A foot-mounted gearmotor drives the lift of a rack-carrying vehicle. It needs a seat on the frame's 8 mm base plate, to which the seat is welded. Datum: the centre of the gearmotor's foot.

- The foot is 172 by 96 mm and 12 thick, with six holes for M10 screws at x ±75 and y -35, 0 and 35.
- It also has an 8 mm reamed hole at (-75, -17.5) and a matching slot at (75, 17.5).
- The foot's sole must lie 18 mm above the base plate, flat and parallel to the crank's axis, after all welding.
- The crank's rod pushes within 15 degrees of x with up to 10.8 kN, 74 mm above the sole and 81 mm to one side of the datum.
- Room on the base plate: 200 by 220 mm, less a 68 mm camera hole centred at (125, 31), which reaches in to x 91.
- Yearly need: 300.

The push tips the foot with 10.8 kN × 74 mm = 0.8 kN·m. Across the 150 mm between the screw rows that is 5.3 kN, or 1.8 kN a screw. The rod's slope adds about 2 kN at the nearest screws, so M10 threads in mild steel are ample.

I start from 20 mm S235 plate, laser-cut to 180 by 200, and weld it down. The camera hole comes within 1 mm of the plate's edge, so the fillet on that side is left out from y 11 to 51. A band 108 mm wide is then milled across it to 18 mm, which gives the sole a true face with 6 mm to spare on each side of the foot. Milling before welding would lose that flatness.

M10 by 25 screws find 13 mm of thread under the foot. Two pressed dowels take the sideways twist and return the gearmotor to its place after service. A window of 110 by 130 mm between the screw rows saves about 2 kg. Two 6.6 mm clamp holes lie outside the milled band.

CAD program (CadQuery, mm):

```python
"""Gearmotor seat."""

import math
import cadquery as cq

CLEAR = {3: 3.4, 4: 4.5, 5: 5.5, 6: 6.6, 8: 9, 10: 11}
SIDES = (-1, 1)


def ring_of(radius, count, start=0):
    return [polar(radius, start + 360 * k / count) for k in range(count)]


def polar(radius, angle, about=(0, 0)):
    return about[0] + radius * math.cos(math.radians(angle)), about[1] + radius * math.sin(math.radians(angle))


DOWEL_PRESS = 7.97
SEAT_SIZE, SEAT_Y, SEAT_T, SEAT_WINDOW = (180, 200), -31, 18, (110, 130)
SEAT_PLATE_T, SEAT_LAND, SEAT_CLAMPS = 20, 108, ring_of(82, 2, 90)  # the land is milled after welding
ROCKER_T = 20
ROD_Y = -112
CRANK_T = 16
CRANK_SHOULDER = (30, 2)
CRANK_Y = ROD_Y + ROCKER_T / 2 + CRANK_SHOULDER[1] + CRANK_T
LIFT_FEET = [(s * 75, -depth) for s in SIDES for depth in (18, 53, 88)]
LIFT_DOWELS = [(-75, -35.5), (75, -70.5)]
SEAT_TAPS, FOOT_DOWELS = ([(x, CRANK_Y - z - SEAT_Y) for x, z in places] for places in (LIFT_FEET, LIFT_DOWELS))

window = cq.Workplane("XY").rect(*SEAT_WINDOW).extrude(SEAT_PLATE_T).edges("|Z").fillet(12)
land = cq.Workplane("XY", origin=(0, 0, SEAT_T)).box(
    SEAT_SIZE[0], SEAT_LAND, SEAT_PLATE_T, centered=(True, True, False)
)

result = (
    cq.Workplane("XY")
    .rect(*SEAT_SIZE)
    .extrude(SEAT_PLATE_T)
    .edges("|Z")
    .fillet(12)
    .faces(">Z")
    .workplane(origin=(0, 0, SEAT_PLATE_T))
    .pushPoints(SEAT_TAPS)
    .hole(10)
    .pushPoints(FOOT_DOWELS)
    .hole(DOWEL_PRESS)
    .pushPoints(SEAT_CLAMPS)
    .hole(CLEAR[6])
    .cut(window)
    .cut(land)
)
```
